This arm carries the right drive wheel of a mobile robot and lets it follow the floor. Datum: the pivot pin's axis, midway between its fork's cheeks; x forward, y outward, z up.

- Pin 10 mm; cheeks 50.3 mm apart; flanged bushes 12 mm outside, flanges 1 mm.
- Hub motor: axis at x -90, mounting face at y -8, pilot 18 mm, four M5 threads at ±14 by ±9 mm. Its 84 mm brake starts 0.5 mm outside that face. Tyre centre at y 31.5.
- Spring, 22 mm outside, on a 10 mm post at x -160, y -16; its lower end is at z 15. Inside it, a polyurethane buffer tube, 16 mm outside, hangs on the post with its lower end at z 17; it takes the heavy loads once the arm has risen 2 mm there.
- Travel: 4.5 degrees up, where the fork's back wall (x 13.9, z -13.5 to 11.5) stops the arm, and 5.2 down, where a pad under the spring does (top at z -10.5).

Worst load is 590 N up on the tyre. Wet floors. We need 60 a year.

The tyre stands well outside the motor's face, so the arm is twisted as well as bent. I mill it from 6061 as a solid bar, 16 mm wide and 30 mm high. The tyre acts 47.5 mm from the bar's middle: 590 N x 47.5 mm = 28 N m, or about 15 MPa of shear.

The pivot end widens to a 48 mm boss. That puts the two bushes about 34 mm apart, so the more loaded one carries some 0.8 kN.

Behind the motor's screws the bar thins to a 10 mm tail, which leaves room below for the drop onto the pad. It ends in a 24 mm wide seat for the spring. The post's hole is 13 mm, so the arm can tilt round it.

The flat nose is the upward stop. Below z -6 it is cut back by 1.5 mm; otherwise its lower part would reach x 14.3 at full droop and strike the wall at 13.9.

CAD program (CadQuery, mm):

```python
"""Right swing arm, mirrored from the left one.

Its origin is on the pivot's axis in the boss's inner face, 24 mm inward of the brief's datum, and outward is -y.
"""

import cadquery as cq

CLEAR = {3: 3.4, 4: 4.5, 5: 5.5, 6: 6.6, 10: 10.5}
LEAD_IN = 0.5
SWING_X = 90
SWING_W = 16
SWING_H = 30
SWING_BOSS = 48
SWING_NOSE = 13
SWING_TAIL = 160
SWING_TAIL_T = 10
SEAT_HALF = 12
NOSE_RELIEF = (11.5, -6)
HUB_PILOT, HUB_SCREWS = 18, (14, 9)


def block(xs, ys, zs):
    return cq.Workplane("XY").box(
        abs(xs[1] - xs[0]), abs(ys[1] - ys[0]), abs(zs[1] - zs[0])
    ).translate((sum(xs) / 2, sum(ys) / 2, sum(zs) / 2))


def make_left_swing_arm():
    """Its origin is on the pivot."""
    root, end, seat = -SWING_X - 23, -SWING_TAIL - SEAT_HALF, -SWING_TAIL + SEAT_HALF
    inner, outer = SWING_W / 2 - SEAT_HALF, SWING_W / 2 + SEAT_HALF

    arm = (
        cq.Workplane("XY")
        .polyline([
            (SWING_NOSE, 0), (SWING_NOSE, SWING_BOSS), (-SWING_NOSE, SWING_BOSS), (-SWING_NOSE, SWING_W),
            (seat + 8, SWING_W), (seat - 4, outer), (end, outer),
            (end, inner), (seat - 4, inner), (seat + 8, 0),
        ])
        .close()
        .extrude(SWING_H / 2, both=True)
    )
    # the seat's corners, then the corners along the beam
    arm = (
        arm.edges("|Z")
        .edges(cq.selectors.BoxSelector((end - 1, inner - 1, -1), (seat - 3, outer + 1, 1)))
        .fillet(8)
    )
    arm = (
        arm.edges("|Z")
        .edges(cq.selectors.BoxSelector((seat + 7, -1, -1), (-SWING_NOSE + 1, SWING_W + 1, 1)))
        .fillet(9)
    )

    arm = arm.cut(block((root, end), (-SWING_BOSS, SWING_BOSS), (-SWING_H, SWING_H / 2 - SWING_TAIL_T)))
    arm = arm.cut(block((NOSE_RELIEF[0], SWING_NOSE), (0, SWING_BOSS), (-SWING_H, NOSE_RELIEF[1])))

    # pivot bore, with a lead-in at both ends
    arm = arm.copyWorkplane(cq.Workplane("XZ")).cskHole(12, 12 + 2 * LEAD_IN, 90)
    arm = arm.copyWorkplane(cq.Workplane("ZX", origin=(0, SWING_BOSS, 0))).cskHole(12, 12 + 2 * LEAD_IN, 90)

    # hub pilot and screws
    hub = cq.Workplane("ZX", origin=(-SWING_X, SWING_W, 0))
    arm = arm.copyWorkplane(hub).cskHole(HUB_PILOT, HUB_PILOT + 2 * LEAD_IN, 90)
    arm = arm.copyWorkplane(hub).rarray(2 * HUB_SCREWS[1], 2 * HUB_SCREWS[0], 2, 2).hole(CLEAR[5])

    # tail seat
    return arm.copyWorkplane(
        cq.Workplane("XY", origin=(-SWING_TAIL - 0.5, SWING_W / 2, SWING_H / 2))
    ).hole(13)


result = make_left_swing_arm().mirror("XZ")
```
